This part holds eight PCR samples in a row. Heights are from the tips. Tubes and neighbouring columns are 9 mm apart. Each well is a 17° included cone, 6.0 mm across at height 11 and relieved below the tip; the block's face is at 10 to 13. Fifty microlitres must follow the block within a 6 s time constant, and 0.2 mL must stay 3 mm below the closing plugs.

A strip of flat caps lands on the mouths at 20.8. Its plugs end at 18.2. Each has a bead 5.20 ± 0.02 mm across, crown at 18.4, which needs 0.06 to 0.14 mm of diametral squeeze and a light snap. Plugs may arrive 0.3 mm off axis. Pressing takes 12 N each. Expect 2 bar at 105 °C, and open autoclaving at 121 °C. Mark tube 1. Quantity: 20 million a year.

Heat wants a thin wall and the seal wants a stiff one, so the thickness changes with height. The cone is 0.25 mm thick, which gives about 4.8 s for 50 µL. The body has 0.38 mm, and the collar round the seal 0.6 mm, so that it stretches little.

The bore is 5.1 mm at the bead's crown and, held to ±0.02 mm, gives the squeeze asked for. A 5.05 mm ring 0.5 mm higher makes the snap. The mouth flares to 6.1 mm, 0.45 mm a side over the bead, and catches off-axis plugs.

Links lie on the shoulder rings at 16.9 mm, clear of the block. A notch in the first ring marks tube 1.

Clear medical polypropylene survives the autoclave. It is injection moulded from a gate on each tip, so melt rises evenly round the core pin. Side splits free the collar between rim and ring, and the retaining ring's 1% undercut strips off the pin.

CAD program (CadQuery, mm):

```python
"""Tube strip. The tips stand on z = 0."""

from math import cos, radians, sin, tan
import cadquery as cq

COUNT = 8
PITCH = 9  # pitch 9: block wells and eight-channel pipettes
DRAFT = 0.5
HEIGHT = 20.8
RIM_D, RIM_H = 7, 0.9
COLLAR_D, COLLAR_H = 6.3, 3.9
RING_D, RING_H = 7.6, 0.4
LEDGE_RISE = 0.15  # the ring's top and the rim's underside slope toward the collar
EDGE_R = 0.15
BLEND_H, BLEND_R = 1.1, 4
BODY_D = 5.8
GAUGE_D, GAUGE_H, CONE_ANGLE = 6, 11, 17
KNEE_R = 5
LINK_T = 0.5
LINK_W, LINK_R = 3, 4.5  # at its waist, from which it flares into both collars
NOTCH_D, NOTCH_DEPTH = 2, 0.5  # in the back of the first tube's ring, to mark place 1
WALL = 0.25  # of cone and tip
SQUEEZE = 0.1  # the sealing bore is this much under the bead
CATCH = 0.025  # a retaining ring, a soft detent, stands this far in from the bore
CATCH_RISE = 0.5  # its crest lies this far above the seated bead's crown
CATCH_FLANK = 0.1  # height of its underside
MOUTH_D = 6.1  # a rounded lead-in runs from here down to the ring
PLUG_H = 2.6
BEAD_D = 5.2
NOSE_R = 0.2
SPAN = (COUNT - 1) * PITCH
BORE_D = BEAD_D - SQUEEZE
SEAT = HEIGHT - PLUG_H + NOSE_R  # where the bead's crown seals
RING_TOP = HEIGHT - COLLAR_H
SHOULDER = RING_TOP - RING_H - BLEND_H
HALF_CONE = radians(CONE_ANGLE / 2)
SLOPE = tan(radians(DRAFT))
TIP_R = (GAUGE_D / 2 * cos(HALF_CONE) - GAUGE_H * sin(HALF_CONE)) / (1 - sin(HALF_CONE))  # tangent to the cone


def row():
    """The eight places, centred on the origin."""
    return cq.Workplane("XY").rarray(PITCH, 1, COUNT, 1)


def tip_end(radius):
    """(r, z) where a tip of this radius runs into its cone."""
    return radius * cos(HALF_CONE), TIP_R - radius * sin(HALF_CONE)


def cone_end(radius, top):
    """(r, z) where the cone over a tip of this radius meets the drafted wall that comes down from top, an (r, z)."""
    r, z = tip_end(radius)
    rise = (top[0] - (top[1] - z) * SLOPE - r) / (tan(HALF_CONE) - SLOPE)
    return r + rise * tan(HALF_CONE), z + rise


def knee_ends(knee):
    """The two (r, z) where the rounding of a knee leaves the cone and meets the drafted wall."""
    r, z = knee
    draft = radians(DRAFT)
    reach = KNEE_R * tan((HALF_CONE - draft) / 2)
    return (
        (r - reach * sin(HALF_CONE), z - reach * cos(HALF_CONE)),
        (r + reach * sin(draft), z + reach * cos(draft)),
    )


def tube_outside():
    """One tube as a solid, its tip on the origin."""
    neck = (BODY_D / 2, SHOULDER)
    knee_start, knee_end = knee_ends(cone_end(TIP_R, neck))
    ring = (RING_D / 2, RING_TOP - RING_H)
    return (
        cq.Workplane("XZ")
        .moveTo(0, 0)
        .radiusArc(tip_end(TIP_R), -TIP_R)
        .lineTo(*knee_start)
        .radiusArc(knee_end, -KNEE_R)
        .lineTo(*neck)
        .radiusArc(ring, BLEND_R)
        .lineTo(RING_D / 2, RING_TOP)
        .lineTo(COLLAR_D / 2, RING_TOP + LEDGE_RISE)
        .lineTo(COLLAR_D / 2, HEIGHT - RIM_H - LEDGE_RISE)
        .lineTo(RIM_D / 2, HEIGHT - RIM_H)
        .lineTo(RIM_D / 2, HEIGHT)
        .lineTo(0, HEIGHT)
        .close()
        .revolve(360, (0, 0, 0), (0, 1, 0))
        .edges("%CIRCLE")
        .filter(lambda e: min(abs(e.radius() - d / 2) for d in (RIM_D, COLLAR_D)) < 1e-3)
        .fillet(EDGE_R)  # both edges of the rim, both ends of the collar
    )


def tube_inside():
    """The room in one tube; 0.2 mL stands just below the shoulder."""
    tip_r = TIP_R - WALL
    knee_start, knee_end = knee_ends(cone_end(tip_r, (BORE_D / 2, SEAT)))
    bore_top = (BORE_D / 2 + (CATCH_RISE - CATCH_FLANK) * SLOPE, SEAT + CATCH_RISE - CATCH_FLANK)
    catch, mouth = (BORE_D / 2 - CATCH, SEAT + CATCH_RISE), (MOUTH_D / 2, HEIGHT)
    flare, depth = mouth[0] - catch[0], mouth[1] - catch[1]
    mouth_r = (flare**2 + depth**2) / (2 * flare)  # upright at the catch
    return (
        cq.Workplane("XZ")
        .moveTo(0, WALL)
        .radiusArc(tip_end(tip_r), -tip_r)
        .lineTo(*knee_start)
        .radiusArc(knee_end, -KNEE_R)
        .lineTo(*bore_top)
        .lineTo(*catch)
        .radiusArc(mouth, mouth_r)
        .lineTo(0, HEIGHT)
        .close()
        .revolve(360, (0, 0, 0), (0, 1, 0))
    )


outside, inside = tube_outside().val(), tube_inside().val()
links = (  # from collar to collar
    cq.Sketch()
    .rect(SPAN, BORE_D)
    .rarray(PITCH, LINK_W + 2 * LINK_R, COUNT - 1, 2)
    .circle(LINK_R, mode="s")
    .reset()
)
notch = cq.Workplane(
    "XY", origin=(-SPAN / 2, (RING_D + NOTCH_D) / 2 - NOTCH_DEPTH, RING_TOP)
).cylinder(COLLAR_H, NOTCH_D / 2)

result = (
    cq.Workplane("XY", origin=(0, 0, RING_TOP))
    .placeSketch(links)
    .extrude(LINK_T)
    .union(row().eachpoint(lambda loc: outside.moved(loc)))
    .cut(notch)
    .cut(row().eachpoint(lambda loc: inside.moved(loc)))
)
```
